This cover closes the right upper edge and rear corner of a hospital robot's base. Datum: drive axle x = 0, rear positive; centreline y = 0; ground z = 0.

- Base outline: half-width 284 at z = 55, tail at x = 362, corner radius 30. The surface runs on flush into a nose cover that ends at x = −322.
- Chassis top at 245; a top plate lies at 248. M4 screws at (−150, 200) and (135, 200) clamp the plate down.
- Pedestal feet reach y = 210, for x from −267 to −206 and from 176 to 237. Screw heads reach y = 199 for x within ±79.
- Side panel below: x = ±320, top at 205, upper corners 30.
- Rear cover: reaches y = 210 behind the tail.
- Floor plate: an M4 screw comes up through it at (334, 240) into a boss that is bonded inside this cover's rear wall.
- With that screw out, it must come off sideways with the top plate only slackened.
- Knocks from shoes, daily disinfectant.
- 100 a year.

At 100 a year a large, thin cover is vacuum formed. ABS, 3 mm after forming, just fills the gap between chassis and top plate. It is formed in one tool with the nose cover and sawn off, so the surfaces run on; a 1 mm seam remains.

The wall has 1 degree of draft and a 10 mm upper edge. Routing leaves a top flange, a strip above the side panel and the rear corner down to 55 mm. The panel's opening is 2 mm larger than the panel.

The flange's inner edge is at y = 196, inside the clamping screws. Slots 7 mm wide, open toward the middle, let it slide out past them. Beside the pedestal the rest of the flange is cut back to 216, which clears the pedestal's feet by 6 mm sideways and the screw heads too. At the feet's outer ends, x = −267 and 237, the gap is only 1 mm. The rear wall also runs in to 196, so the rear cover laps it by 14 mm.

CAD program (CadQuery, mm):

```python
"""Right hood side."""

import math
import cadquery as cq

WALL = 3  # ABS after forming
DRAFT = 1  # degrees
LEAN = math.tan(math.radians(DRAFT))
SEAM = 2
SKIRT_Z = 55  # lower edge of the hood
HOOD_TOP = 248
HOOD_EDGE = 10
BASE_HALF = 284
TAIL_X, TAIL_CORNER = 362, 30
PANEL_HALF = 320
PANEL_TOP = 205
PANEL_CORNER = 30
HOOD_SEAM_X, HOOD_SEAM, HOOD_SPANDREL = -PANEL_HALF - SEAM, 1, 190  # the hood's sides are pieces of their own, blunt at their front tips
HOOD_INNER = 196
HANGER_Y = 192
PEDESTAL_X = -15
PAD_X = (191, 252)
BOTH = (-1, 1)
TOP_SEAT_X, TOP_SEAT_Y = (-150, 135), 200


def block(xs, ys, zs):
    return cq.Workplane("XY").box(
        xs[1] - xs[0], ys[1] - ys[0], zs[1] - zs[0], centered=False
    ).translate((xs[0], ys[0], zs[0]))


def inset_at(z):
    """How far the hood's draft has drawn it in at that height."""
    return (z - SKIRT_Z) * LEAN


def hood_body(wall, past=0):
    """The hood as a solid, or with a wall the room in it; past runs it on below the rim."""
    low = SKIRT_Z - past
    inset = wall + inset_at(low)
    plan = (
        cq.Sketch()
        .rect(2 * (TAIL_X - inset), 2 * (BASE_HALF - inset))
        .vertices()
        .fillet(TAIL_CORNER - inset)
    )
    return (
        cq.Workplane("XY", origin=(0, 0, low))
        .placeSketch(plan)
        .extrude(HOOD_TOP - wall - low, taper=DRAFT)
        .faces(">Z")
        .edges()
        .fillet(HOOD_EDGE - wall)
    )


def pedestal_opening():
    """Opening for the pedestal frame, with four ears for the screws of the base top."""
    plane = cq.Workplane("XY", origin=(0, 0, HOOD_TOP - 2 * WALL))
    ears = (
        plane.pushPoints([(x, side * (HANGER_Y + 20)) for x in TOP_SEAT_X for side in BOTH])
        .rect(50, 56)
        .extrude(3 * WALL)
    )
    slots = (
        plane.pushPoints([(x, 0) for x in TOP_SEAT_X])
        .slot2D(2 * TOP_SEAT_Y + 7, 7, 90)
        .extrude(3 * WALL)
    )
    return (
        plane.center(PEDESTAL_X, 0)
        .rect(2 * PAD_X[1] + 2, 2 * (HANGER_Y + 24))
        .extrude(3 * WALL)
        .cut(ears)
        .edges("|Z")
        .fillet(4)
        .union(slots)
    )


def arch(half, top, r):
    """An opening with round upper corners that runs out at the hood's lower edge."""
    return (
        block((-half, half), (0, BASE_HALF + 1), (SKIRT_Z - 2 * r - 10, top))
        .edges("|Y")
        .fillet(r)
    )


hood = (
    hood_body(0)
    .cut(hood_body(WALL, 5))
    .intersect(block((HOOD_SEAM_X + HOOD_SEAM, 2 * TAIL_X), (HOOD_INNER, 2 * BASE_HALF), (0, 2 * HOOD_TOP)))
    .cut(pedestal_opening())
    .cut(arch(PANEL_HALF + SEAM, PANEL_TOP + SEAM, PANEL_CORNER + SEAM))
    .cut(block((HOOD_SEAM_X - 20, 0), (0, BASE_HALF + 1), (SKIRT_Z - 20, HOOD_SPANDREL)))
)

result = hood
```
